This lid closes the cargo opening in a drone's roof. Origin on the roof's plane at the drone's centre, y aft.

The opening spans x ±113, y −122 to 185. A raised rim round it carries a 6 x 6 mm foam strip, to be squeezed to 4 mm; that takes about 32 N in all. The strip's top then lies 1.2 mm below the roof.

Outside the rim runs a gutter, 12 mm deep. Its outer wall lies at least 1.5 mm outside the line (±128, −146), (±128, 128), (±68, 214). At y −146 and 214 the roof falls away at 45°.

Two hinge arms are fixed from below at x ±102, y −100 and −50. They turn about y −160, and their friction holds 1.0 N m. A latch's 12.5 mm spigot passes at (0, 168), with fixings at x ±19. Rain must not enter. 30 a year.

The hinges' 1.0 N m limits the weight, so I use thin sheet and get its stiffness from the edges. The lid is 1.2 mm 5052, which bends tightly without cracking. It weighs about 0.31 kg with its middle 185 mm from the hinge: 0.56 N m, which leaves the rest for latch and arms.

The outline follows the given line, 256 x 360 mm with cut rear corners. All six edges are turned down by 10 mm. The lips stiffen the lid against the foam and let rain drip into the gutter, 2 mm above its floor. At nose and tail they bend only 45° and lie in the roof's slopes.

The inside bend radius is 2 mm. Round reliefs of 1.5 mm radius at the corners let neighbouring lips bend without tearing.

Six 3 mm holes take pressed-in studs, so no screw passes through the lid. The latch hole is 12.8 mm. That leaves 0.15 mm all round the spigot, and rain would creep through a dry joint there. So I bed the latch in an unbroken 2 mm bead of neutral-cure silicone, laid round the hole on the painted underside. The latch is tightened down while the bead is wet, and what rises round the spigot is wiped off flush. A latch that has been taken off needs a fresh bead. Paint covers sheet and studs together.

The part in CadQuery (millimetres):

```python
"""Hatch. Drawn on its back. The lips stiffen it against the gasket, and drip into the gutter."""

import math
import cadquery as cq

STUD_HOLE = 3
NOSE_CREASE, TAIL_CREASE, SLOPE = -146, 214, 45
HATCH_W = 256
HATCH_KNEE = 128
HATCH_TAIL_W = 136
HATCH_T, HATCH_BEND, HATCH_RELIEF, HATCH_LIP = 1.2, 2, 1.5, 10  # its edges are turned down
HINGE_X = 102
HINGE_Y = -160
HINGE_STUDS = (60, 110)
KNOB_Y = 168
SPIGOT_HOLE = 12.8  # the latch is bedded in silicone round it, against rain
LATCH_STUD = 19
HATCH_CORNERS = [(-HATCH_W / 2, NOSE_CREASE), (HATCH_W / 2, NOSE_CREASE), (HATCH_W / 2, HATCH_KNEE), (HATCH_TAIL_W / 2, TAIL_CREASE), (-HATCH_TAIL_W / 2, TAIL_CREASE), (-HATCH_W / 2, HATCH_KNEE)]
HATCH_STUDS = [(x, HINGE_Y + y) for x in (-HINGE_X, HINGE_X) for y in HINGE_STUDS] + [(x, KNOB_Y) for x in (-LATCH_STUD, LATCH_STUD)]


def inset(corners, amounts):
    """The corners of an anticlockwise outline whose sides are moved in, each by its own amount."""
    sides = []
    for a, b, amount in zip(corners, corners[1:] + corners[:1], amounts):
        inward = cq.Vector(a[1] - b[1], b[0] - a[0]).normalized()
        sides.append((inward, inward.dot(cq.Vector(a)) + amount))
    return [((c * m.y - d * n.y) / n.cross(m).z, (d * n.x - c * m.x) / n.cross(m).z) for (n, c), (m, d) in zip(sides[-1:] + sides, sides)]


HATCH_ANGLES = (SLOPE, 90, 90, SLOPE, 90, 90)  # the lips at nose and tail lie in the slopes
HATCH_SETBACKS = [(HATCH_BEND + HATCH_T) * math.tan(math.radians(angle / 2)) for angle in HATCH_ANGLES]
HATCH_FLAT = inset(HATCH_CORNERS, HATCH_SETBACKS)


def hatch_lips():
    """For each lip: the plane across the middle of the flat's edge (x pointing out over it), its length, its angle and its straight leg."""
    for a, b, angle, setback in zip(HATCH_FLAT, HATCH_FLAT[1:] + HATCH_FLAT[:1], HATCH_ANGLES, HATCH_SETBACKS):
        along = cq.Vector(b) - cq.Vector(a)
        plane = cq.Plane(
            origin=((a[0] + b[0]) / 2, (a[1] + b[1]) / 2, 0),
            xDir=(along.y, -along.x, 0),
            normal=(-along.x, -along.y, 0),
        )
        yield plane, along.Length - 2 * HATCH_RELIEF, angle, HATCH_LIP - setback


def on_bend(radius, angle):
    """The point of a lip's profile that lies at this radius and angle in its bend."""
    turn = math.radians(angle)
    return radius * math.sin(turn), HATCH_T + HATCH_BEND - radius * math.cos(turn)


hatch = (
    cq.Workplane("XY")
    .polyline(HATCH_FLAT).close()
    .extrude(HATCH_T)
    .pushPoints(HATCH_FLAT).circle(HATCH_RELIEF).cutThruAll()
    .pushPoints(HATCH_STUDS).circle(STUD_HOLE / 2).cutThruAll()
    .pushPoints([(0, KNOB_Y)]).circle(SPIGOT_HOLE / 2).cutThruAll()
)

for plane, length, angle, leg in hatch_lips():
    lip = (
        cq.Workplane(plane)
        .moveTo(0, 0)
        .threePointArc(on_bend(HATCH_BEND + HATCH_T, angle / 2), on_bend(HATCH_BEND + HATCH_T, angle))
        .polarLine(leg, angle)
        .polarLine(HATCH_T, angle + 90)
        .polarLine(leg, angle + 180)
        .threePointArc(on_bend(HATCH_BEND, angle / 2), (0, HATCH_T))
        .close()
        .extrude(length / 2, both=True)
    )
    hatch = hatch.union(lip)

result = hatch
```
